Inside a robot's hollow arm, a 30 mm cable is held by a two-shell clamp with a foot of 59 x 30 mm. The clamp needs a base that joins it to the arm's wall. From the middle of that base, the clamp's two M6 screws lie 20 mm either side and reach 8 mm past its foot. Two more M6 screws come from outside through the wall, 46 mm either side on the same line, and reach 9 mm past flat bosses about 30 mm across. No hand or spanner can hold a nut in there. The cable only pulls lightly as the arm moves. With two in each robot, 3,000 are needed a year.

Since no nut can be held inside the arm, the base itself must carry the threads. That asks for a plate thick enough to tap: 6.35 mm mild steel gives just over six turns of M6, ample for a light cable pull.

The plate is 112 x 30 mm. Its width matches the clamp's foot, and its length leaves 10 mm from the middle of each outer thread to the end. All four threads go right through, so the screws may stand out a little behind them. The corners are rounded to 6 mm.

The outline is laser-cut. The holes are drilled and tapped in a jig, which keeps both pairs on one line. Zinc plating 8 µm thick protects it, threads included, where paint would clog them.

The model, in build123d:

```python
"""Clamp strap."""

import math
from collections import namedtuple
from build123d import *

Holes = namedtuple("Holes", "out spots level d depth thread sink_d sink reamed", defaults=(0, 0, 0, False))
Seat = namedtuple("Seat", "out at floor d depth")
Facing = namedtuple("Facing", "out level box")
LeadIn = namedtuple("LeadIn", "out at level d")
Slot = namedtuple("Slot", "out ends level width depth")
Rim = namedtuple("Rim", "out level circles grow", defaults=(0,))  # a face's outer edge, broken for the hand and the paint
Bolts = namedtuple("Bolts", "out spots seat face size length")
Slanted = namedtuple("Slanted", "place holes")
Leaf = namedtuple("Leaf", "circles holes folds", defaults=((), ()))
Sheet = namedtuple("Sheet", "thickness radius leaf")


def polar(r, angle, about=(0, 0)):
    return about[0] + r * math.cos(math.radians(angle)), about[1] + r * math.sin(math.radians(angle))


def ring(d, count, first=0, about=(0, 0), skip=()):
    return [polar(d / 2, first + k * 360 / count, about) for k in range(count) if k not in skip]


def rectangle(u0, v0, u1, v1, r=0):
    return [(u0, v0, r), (u1, v0, r), (u1, v1, r), (u0, v1, r)]


STOCK = 3
EDGE_BREAK = 0.5
REAMER_STOP = 0.5
PLUG_THREAD = 13.16  # G 1/4
PITCH = {3: 0.5, 4: 0.7, 5: 0.8, 6: 1, 8: 1.25, 10: 1.5, 12: 1.75, PLUG_THREAD: 1.337, 14: 1.5, 16: 2, 24: 3, 30: 2, 85: 2}
TAP_DRILL = {3: 2.5, 4: 3.3, 5: 4.2, 6: 5, 8: 6.8, 10: 8.5, 12: 10.2, PLUG_THREAD: 11.8, 14: 12.5, 16: 14, 30: 28}
CLAMP = (59, 30, 42)
CLAMP_PITCH = 40
STRAP_GAUGE = 6.35
STRAP_PITCH = 92
CLAMP_BOLTS = Bolts("+Z", ring(CLAMP_PITCH, 2), CLAMP[2], 0, 6, 55)


def sign(out):
    return int(out[0] + "1")


def point(axis, at, level):
    u, v = at
    return Vector({"X": (level, u, v), "Y": (u, level, v), "Z": (u, v, level)}[axis[-1]])


def way(out):
    return point(out, (0, 0), sign(out))


def on(out, at=(0, 0), level=0):
    """The place on a face, with z along its outward normal and x along u."""
    return Plane(point(out, at, level), point(out, (1, 0), 0), way(out)).location


def rounded(corners):
    """The circles (u, v, r) that round a counter-clockwise polygon's corners; hollow ones have r below zero."""
    circles = []
    for before, (u, v, r), after in zip(corners[-1:] + corners, corners, corners[1:] + corners):
        a, b = Vector(before[0] - u, before[1] - v).normalized(), Vector(after[0] - u, after[1] - v).normalized()
        centre = Vector(u, v) + ((a + b) * (r / abs(a.cross(b).Z)) if r else Vector())
        circles.append((centre.X, centre.Y, math.copysign(r, b.cross(a).Z)))
    return circles


def belt(circles, axis="Z", level=0, grow=0):
    """Lines and arcs laid like a belt, counter-clockwise, round the circles."""
    circles = [(u, v, r + grow) for u, v, r in circles]
    if len(circles) == 1:
        return [Edge.make_circle(circles[0][2], Plane(on("+" + axis, circles[0][:2], level)))]
    pairs = list(zip(circles, circles[1:] + circles))
    normals = [math.degrees(math.atan2(b[1] - a[1], b[0] - a[0]) - math.acos((a[2] - b[2]) / math.dist(a[:2], b[:2]))) for a, b in pairs]
    rim = lambda circle, angle: point(axis, polar(circle[2], angle, circle), level)
    edges = []
    for (a, b), arrives, leaves in zip(pairs, normals[-1:] + normals, normals):
        if a[2]:
            sweep = (leaves - arrives) % math.copysign(360, a[2])
            edges.append(Edge.make_three_point_arc(rim(a, arrives), rim(a, arrives + sweep / 2), rim(a, leaves)))
        edges.append(Edge.make_line(rim(a, leaves), rim(b, leaves)))
    return edges


def outline(circles, axis="Z", level=0, grow=0):
    return Wire(belt(circles, axis, level, grow))


def wall_between(low, high):
    """A plane between parallel lines, a cone between like arcs on one axis, else a ruled face."""
    parallel = all((low % t - high % t).length < 1e-7 for t in (0, 1))
    if parallel and low.geom_type == GeomType.LINE:
        return Face(Wire.make_polygon([low @ 0, low @ 1, high @ 1, high @ 0]))
    if parallel and (high.arc_center - low.arc_center).cross(low.normal()).length < 1e-6:
        about = Axis(low.arc_center, (low @ 0 - low.arc_center).cross(low % 0))
        return Face.revolve(Edge.make_line(low @ 0, high @ 0), min(math.degrees(low.length / low.radius), 360), about)
    return Face.make_surface_from_curves(low, high)


def edges_at(shape, axis, level):
    return [e for e in shape.edges() if all(abs((e @ t).dot(way("+" + axis)) - level) < 1e-3 for t in (0, 0.4, 1))]


def lofted(axis, rows):
    """A ruled body through rows (level, circles, grow, radius of the edge there)."""
    belts = [belt(circles, axis, level, grow) for level, circles, grow, _ in rows]
    walls = [wall_between(*pair) for low, high in zip(belts, belts[1:]) for pair in zip(low, high)]
    body = Solid(Shell([Face(Wire(belts[0])), *walls, Face(Wire(belts[-1]))]))
    for level, _, _, radius in rows:
        if radius:
            body = body.fillet(radius, edges_at(body, axis, level))
    return body


def prism(circles, axis, start, end, grow=0):
    return Solid.extrude(Face(outline(circles, axis, start, grow)), point(axis, (0, 0), end - start))


def rod(d, start, end, axis="Z", at=(0, 0)):
    return Solid.make_cylinder(d / 2, abs(end - start), Plane(on("+" + axis[-1], at, min(start, end))))


def revolved(corners, axis="Z", at=(0, 0)):
    """A body of revolution from its half section (r, level, corner radius)."""
    section = Face(outline(rounded([(*c, 0)[:3] for c in corners]), "Y"))
    return Solid.revolve(section, 360, Axis.Z).transform_shape(Plane(on("+" + axis, at)).reverse_transform)


def cut(*bodies):
    add(list(bodies), mode=Mode.SUBTRACT)


def tapped(bolts, through=0):
    pitch = PITCH[bolts.size]
    thread = math.ceil((through or bolts.length - abs(bolts.seat - bolts.face)) + 2 * pitch)
    return Holes(bolts.out, bolts.spots, bolts.face, bolts.size, math.ceil(thread + (0 if through else 2 * pitch)), thread)


def drill_d(holes):
    return TAP_DRILL[holes.d] if holes.thread else round(holes.d) - (0.5 if holes.d > 13 else 0.2) if holes.reamed else holes.d


def hole_section(holes):
    r, sized = drill_d(holes) / 2, holes.depth - REAMER_STOP if holes.reamed else holes.thread
    line = [(0, -holes.depth - (0.6 * r if r <= 12.5 else 0)), (r, -holes.depth)]
    if sized:
        line += [(r, -sized), (holes.d / 2, -sized)][sized == holes.depth:]
    if holes.sink:
        return [*line, (holes.d / 2, 0), (holes.sink_d / 2, 0), (holes.sink_d / 2, holes.sink), (0, holes.sink)]
    return [*line, (holes.d / 2, 1), (0, 1)]


def cutters(feature):
    """What a machined feature takes away."""
    if isinstance(feature, Holes):
        hole = revolved(hole_section(feature))
        return [on(feature.out, at, feature.level) * hole for at in feature.spots]
    if isinstance(feature, Slanted):
        return [feature.place * hole for hole in cutters(feature.holes)]
    if isinstance(feature, Seat):
        return [rod(feature.d, feature.floor, feature.floor + sign(feature.out) * feature.depth, feature.out, feature.at)]
    if isinstance(feature, LeadIn):
        return [on(feature.out, feature.at, feature.level) * revolved([(0, -2), (feature.d / 2 - 1, -2), (feature.d / 2 + 1.5, 0.5), (0, 0.5)])]
    if isinstance(feature, Facing):
        return [prism(rectangle(*feature.box), feature.out[1], feature.level, feature.level + sign(feature.out) * 2 * STOCK)]
    if isinstance(feature, Rim):
        rows = [(feature.level + sign(feature.out) * up, feature.circles, feature.grow - EDGE_BREAK - up, 0) for up in (-2, 1)]
        return [prism(feature.circles, feature.out[1], rows[0][0], rows[1][0], feature.grow + 2) - lofted(feature.out[1], rows)]
    if isinstance(feature, Slot):
        return [prism([(*at, feature.width / 2) for at in feature.ends], feature.out[1], feature.level - sign(feature.out) * feature.depth, feature.level + sign(feature.out))]
    ends = [(0, feature.middle + side * (feature.length - feature.width) / 2, feature.width / 2) for side in (-1, 1)]
    return [prism(ends, "X", key_floor(feature), key_floor(feature) + feature.height)]


def machine(*features):
    cut(*(cutter for feature in features for cutter in cutters(feature)))


def key_floor(key):
    return key.shaft_d / 2 - {5: 3, 6: 3.5, 7: 4, 8: 5, 14: 9}[key.height]


def fold(sheet, leaf=None, place=Location()):
    """Adds a leaf of sheet metal, and the bends and leaves that hang on it."""
    leaf, t = leaf or sheet.leaf, sheet.thickness
    add(place * Solid.extrude(Face(outline(leaf.circles), [outline(hole) for hole in leaf.holes]), (0, 0, t)))
    for bend in leaf.folds:
        root, side = place * Pos(*bend.at) * Rot(0, 0, bend.heading), math.copysign(1, bend.angle)
        centre = t + sheet.radius if side > 0 else -sheet.radius
        section = Face(outline(rectangle(-bend.width / 2, 0, bend.width / 2, t), "X"))
        add(root * Solid.revolve(section, abs(bend.angle), Axis((0, 0, centre), (0, -side, 0))))
        fold(sheet, bend.leaf, place * beyond(sheet, bend))


def beyond(sheet, bend):
    """The frame of the leaf behind a bend."""
    centre = sheet.thickness + sheet.radius if bend.angle > 0 else -sheet.radius
    return Pos(*bend.at) * Rot(0, 0, bend.heading) * Pos(0, 0, centre) * Rot(0, -bend.angle, 0) * Pos(0, 0, -centre)


def window(at, size, r=3):
    return rounded(rectangle(at[0] - size[0] / 2, at[1] - size[1] / 2, at[0] + size[0] / 2, at[1] + size[1] / 2, r))


BRACKET_R = 5
CLAMP_STRAP = Sheet(STRAP_GAUGE, BRACKET_R, Leaf(window((0, 0), (STRAP_PITCH + 20, CLAMP[1]), 6)))
STRAP_THREADS = tapped(CLAMP_BOLTS._replace(spots=CLAMP_BOLTS.spots + ring(STRAP_PITCH, 2), face=STRAP_GAUGE), STRAP_GAUGE)


def from_sheet(sheet, *features):
    with BuildPart() as piece:
        fold(sheet)
        if features:
            machine(*features)
    return piece.part


result = from_sheet(CLAMP_STRAP, STRAP_THREADS)
```
